The user's hand drives a food processor through this grip at the end of the crank. It must turn freely on the crank, so that it doesn't rub the fingers.

Heights are from the table. The crank offers an upright shank, 10 mm thick at 195.5 mm and narrowing 1° a side up to 216.5. Round its foot is a flat seat, 13 mm across, at 195.5. A cap on top of the shank keeps the grip on: its head is 13 mm across with its underside at 222.5, on a stem 7.2 mm thick.

The hand pushes sideways with about 14 N at 100 turns a minute, and with 50 N if the tool jams. Hands are often wet or oily. Washed by hand at 60 °C. 100,000 a year.

A wet hand needs a shape to hold, so the knob widens upward to about 37 mm at a shoulder, under a domed top, and has six shallow flutes. It is 29 mm tall, enough for the fingers to close round it.

I mould it in ABS and core it from below, because a solid lump would sink. The wall is 1.6 mm at the flutes' roots, measured at the foot. Between the flutes it grows to 4.4 mm just under the shoulder, because the knob widens upward and the core must draw out downward. Those ridges can still sink, and a longer holding pressure won't cure it, because they fill through walls about half as thick, which freeze first. So the mould gets a fine spark-eroded texture on the ridges, which hides shallow sinks. A sleeve in the middle turns on the shank, with a 10.3 mm bore that follows the shank's 1° taper, so the play is the same all the way up.

At the top, a recess 13.3 mm wide takes the cap's head. Its floor is at 222.1 mm, which leaves 0.4 mm of float, so the cap holds the knob without clamping it.

The mould parts just under the shoulder. On the ridges between the flutes the crown above is set in by 0.26 mm, and the parting line becomes a deliberate seam.

The model, in CadQuery:

```python
"""Knob."""

from math import radians, tan
import cadquery as cq

DRAFT = 0.6
PLAY = 0.3
FLOAT = 0.4
KNOB_Z = 195.5
KNOB_R = 16.3
SHOULDER_R = 18.6
SHOULDER_Z = 219
KNOB_TOP = 224.5
FLUTES, FLUTE_R, FLUTE_ROOT, CAP_D, SEAM_Z, SEAM = 6, 12, 15.8, 13, 217, 0.5
SHANK_D = 10
KNOB_BORE_R = 14.2
CAP_SEAT_Z = 222.5


def lean(height, angle=DRAFT):
    return height * tan(radians(angle))


def outline(*corners):
    """A face through corners (x, y), or (x, y, radius) where they are rounded."""
    points = [c[:2] for c in corners]
    face = cq.Sketch().polygon(points + points[:1])
    for x, y, radius in [c for c in corners if len(c) == 3]:
        face = face.reset().vertices(cq.selectors.NearestToPointSelector((x, y, 0))).fillet(radius)
    return face.reset()


def turn(*corners):
    """Revolves corners (radius, height) about the piece's axis."""
    return cq.Workplane("XZ").placeSketch(outline(*corners)).revolve(360, (0, 0, 0), (0, 1, 0))


def peg(d, root, tip, draft=DRAFT):
    """A round boss or hole of diameter d at the height root, drafted toward the height tip."""
    height = abs(tip - root)
    up = 1 if tip > root else -1
    cone = cq.Solid.makeCone(
        d / 2, d / 2 - lean(height, draft), height, cq.Vector(0, 0, root), cq.Vector(0, 0, up)
    )
    return cq.Workplane(obj=cone)


def make_knob():
    seat = CAP_SEAT_Z - FLOAT
    knob = turn(
        (0, KNOB_Z),
        (KNOB_R, KNOB_Z, 0.6),
        (SHOULDER_R, SHOULDER_Z + 0.5, 1.5),
        (CAP_D / 2 + 3, KNOB_TOP, 10),
        (0, KNOB_TOP),
    )
    flutes = (
        cq.Workplane("XY")
        .polarArray(FLUTE_ROOT + FLUTE_R, 30, 360, FLUTES)
        .eachpoint(peg(2 * FLUTE_R, KNOB_Z, KNOB_TOP).val())
    )
    knob = (
        knob.cut(flutes)
        .edges("%BSPLINE")
        .filter(lambda e: e.positionAt(0.5).z > KNOB_Z + 0.01)
        .fillet(0.5)
    )
    r = SHOULDER_R - SEAM  # the crown is set in, which leaves a seam under the shoulder
    knob = knob.cut(
        turn(
            (r, SEAM_Z),
            (SHOULDER_R + 1, SEAM_Z),
            (SHOULDER_R + 1, KNOB_TOP),
            (r - 5, KNOB_TOP),
            (r - 0.05, SHOULDER_Z + 0.3, 2),
        )
    )
    # Cored from below, round a sleeve
    knob = knob.cut(
        turn(
            (SHANK_D / 2 + 2, KNOB_Z),
            (KNOB_BORE_R, KNOB_Z),
            (KNOB_BORE_R - 0.3, SHOULDER_Z + 0.3, 1),
            (CAP_D / 2 + 1.9, KNOB_TOP - 2.6, 0.6),
            (CAP_D / 2 + 1.7, seat - 1.5),
            (SHANK_D / 2 + 2.2, seat - 3),
        )
    )
    return knob.cut(peg(SHANK_D + PLAY, KNOB_Z, seat, 1)).cut(peg(CAP_D + PLAY, KNOB_TOP, seat))


result = make_knob()
```
